A pipette's handle swivels through 300° above its row of tips, and a rod in the handle presses on this part at one side, 11.7 to 13.4 mm from the axis, with up to 70 N at any angle; the part moves down 6 mm and takes the tip-stripping shell with it. Measured up from the housing's roof, a 14 mm neck passes through it, a 16 mm spring holds it up from 0 to 12.3 mm, the rod's foot rests at 14.7 mm, and the swivel above has a 17.1 mm skirt from 14 mm and the handle's foot at 15.2 mm. The roof lies between two shoulders of the housing, 31.2 mm apart and 8.8 mm high. The shell's two panels end at 12.15 mm with inner faces 17.3 mm apart, and each has a tongue 5.6 mm wide that ends at 14.9 mm, outer faces 20 mm apart, with barbs 21.2 mm across whose undersides are at 13.6 mm; staff unclip them by pressing the panels inward. We make 20,000 a year, and they must survive steam at 121 °C.

Since the rod can arrive from any direction, the top is a level round rim, 11.2 to 13.1 mm in radius, trimmed to 12.8 mm at front and back. Inside it the floor lies 1.1 mm lower, which gives the barbs their ledge and the swivel's skirt its room.

The floor is 1.3 mm thick, with the spring's seat on its underside. Two slots let the tongues through, and the barbs catch by about 0.45 mm. The 14.3 mm bore clears the neck by 0.15 mm a side.

Two cheeks reach 5.9 mm down between the panels. They close the neck's flanks and add depth where no panel supports the rim. They are 16 mm wide, so each panel can still be pressed in by about 0.6 mm to unclip, and they stop 0.4 mm above the roof at full stroke. At rest the swivel's skirt stands less than 0.2 mm inside the tongues and keeps them latched, so staff must first push the collar down by 1 mm or more.

The rod presses outside the panels, so it bends the collar, to an estimated 48 MPa at 70 N, still to be tested. That calls for glass-filled PP, which also bears steam. Injection moulding forms slots, seat and rim together.

The part in FreeCAD (millimetres):

```python
"""Ejector collar.

The housing's roof, from which the text above measures, lies at z = 80.3 (NOTCH_Z). The shell's panels are at -y and +y.
"""

import math

import FreeCAD as App
import Part
from FreeCAD import Vector

DRAFT = 0.6
EJECT = 6  # travel of rod and shell
NOTCH_Z = 80.3
COLLAR_Z, COLLAR_FLOOR, COLLAR_TOP = 92.6, 93.9, 95  # the top stays clear of the moulding gate's stub on the handle's foot
TONGUE_X = 2.8
CHEEK_Z, CHEEK_X, CHEEK_Y = NOTCH_Z + EJECT + 0.4, 14.9, 8  # the collar's cheeks, between the shell's panels
NECK_R = 7


def turned(*points):
    """A solid of revolution through (radius, height) points."""
    outline = [Vector(r, 0, z) for r, z in points]
    profile = Part.Face(Part.makePolygon(outline + outline[:1]))
    return profile.revolve(Vector(0, 0, 0), Vector(0, 0, 1), 360)


def block(x, y, z):
    """A box between two limits on each axis; a single number stands for minus and plus."""
    spans = [sorted(v) if isinstance(v, tuple) else (-v, v) for v in (x, y, z)]
    return Part.makeBox(*(b - a for a, b in spans), Vector(*(a for a, _ in spans)))


def neck_flare():
    return turned((0, 0), (70, 0), (70, 80), (18, 87.3), (15, 88.3), (12.8, 89.4), (11.4, 90.6), (10.7, 91.7), (10.5, COLLAR_Z), (0, COLLAR_Z))


def collar_bore():
    """The spring's seat, and a slot for the shell's tongues"""
    x, y = TONGUE_X + 0.25, 10.2
    lean = (COLLAR_FLOOR - CHEEK_Z) * math.tan(math.radians(DRAFT))
    # a wedge narrows along its y axis, which is then turned up to z
    slot = Part.makeWedge(-x, CHEEK_Z, -y, -y + lean, -x + lean,
                          x, COLLAR_FLOOR, y, y - lean, x - lean)
    slot = slot.rotated(Vector(0, 0, 0), Vector(1, 0, 0), 90)
    seat = turned((0, CHEEK_Z), (8.52, CHEEK_Z), (8.45, COLLAR_Z), (NECK_R + 0.15, COLLAR_Z), (NECK_R + 0.15, COLLAR_FLOOR), (0, COLLAR_FLOOR))
    return slot.fuse(seat).removeSplitter()


left, right = [block((s * 4.6, s * CHEEK_X), CHEEK_Y, (CHEEK_Z, COLLAR_Z)) for s in (-1, 1)]  # they leave the panels room to unclip
collar = left.fuse(right).common(neck_flare())  # the neck's flanks belong to the collar, so that the shell leaves its core
collar = collar.fuse(turned((0, COLLAR_Z), (13, COLLAR_Z), (13.5, COLLAR_Z + 0.4), (13.5, COLLAR_Z + 1.1), (13.1, COLLAR_Z + 1.8),
                            (13.1, COLLAR_TOP), (11.2, COLLAR_TOP), (11.1, COLLAR_FLOOR), (0, COLLAR_FLOOR))).removeSplitter()
collar = collar.common(block(20, 12.8, (CHEEK_Z, COLLAR_TOP)))  # a flat on each face
collar = collar.cut(collar_bore()).removeSplitter()

result = collar
Part.show(result)
```
